- Joins a leg of an inspection cell's stand to its levelling foot.
- Above: the end of a 90 x 45 mm aluminium profile, 61 mm over the floor. From its middle, two M8 threads, 18 deep, lie at ±22.5 mm on the long centreline. Between them is an open hollow, up to 30 mm wide along that line and 39 mm across.
- Below: an M12 stem on the middle axis, threaded from 32 to 85 mm over the floor. A 6 mm lock nut, 18 across flats, is tightened from below with an open spanner.
- Load: the 184 kg cell with a 10 kg payload may rock on two feet, so 950 N upward on one stem.
- Dry shop floor, some oil mist.
- 800 a year.

The plate has to turn two M8 threads in a leg into one M12 thread between them. It is a 90 x 45 x 12 mm rectangle of 6061-T6, as long and as wide as the leg, so only its square corners stick out, 1 mm past the leg's chamfered ones. Laser cutting gives the outline; the holes are drilled and tapped in a jig.

Twelve millimetres gives the M12 stem one diameter of thread. It also carries the load over the hollow: 950 N x 30 / 4 = 7.1 Nm on the 33 x 12 mm section beside the thread, or 9 MPa.

The two M8 holes at ±22.5 mm are countersunk from below. Raised heads would stand in the way of the spanner on the lock nut. About 7.5 mm of straight hole remains above each countersink. The thread goes right through, so the stem can rise into the leg's hollow when the foot is set.

The model, in CadQuery:

```python
"""Foot plate, drawn upside down: z = 0 lies against the leg's end, and z points down to the floor."""

import cadquery as cq

CLEAR = {2.5: 2.9, 3: 3.4, 4: 4.5, 5: 5.5, 6: 6.6, 8: 9}
SINK_D = 17.92  # ISO 10642 M8
GRID = 45  # 45 x 90 profile with slots for M8 nuts
HALF = GRID / 2
FOOT_THREAD = 12
PLATE_T = 12


def sunk(body, places):
    """Countersunk holes for ISO 10642 M8."""
    return body.faces(">Z").workplane().pushPoints(places).cskHole(CLEAR[8], SINK_D, 90)


RAIL_PORTS = [(-HALF, 0), (HALF, 0)]

plate = cq.Workplane("XY").box(2 * GRID, GRID, PLATE_T, centered=(True, True, False))
plate = sunk(plate, RAIL_PORTS)
result = plate.faces(">Z").workplane(origin=(0, 0, 0)).hole(FOOT_THREAD)
```
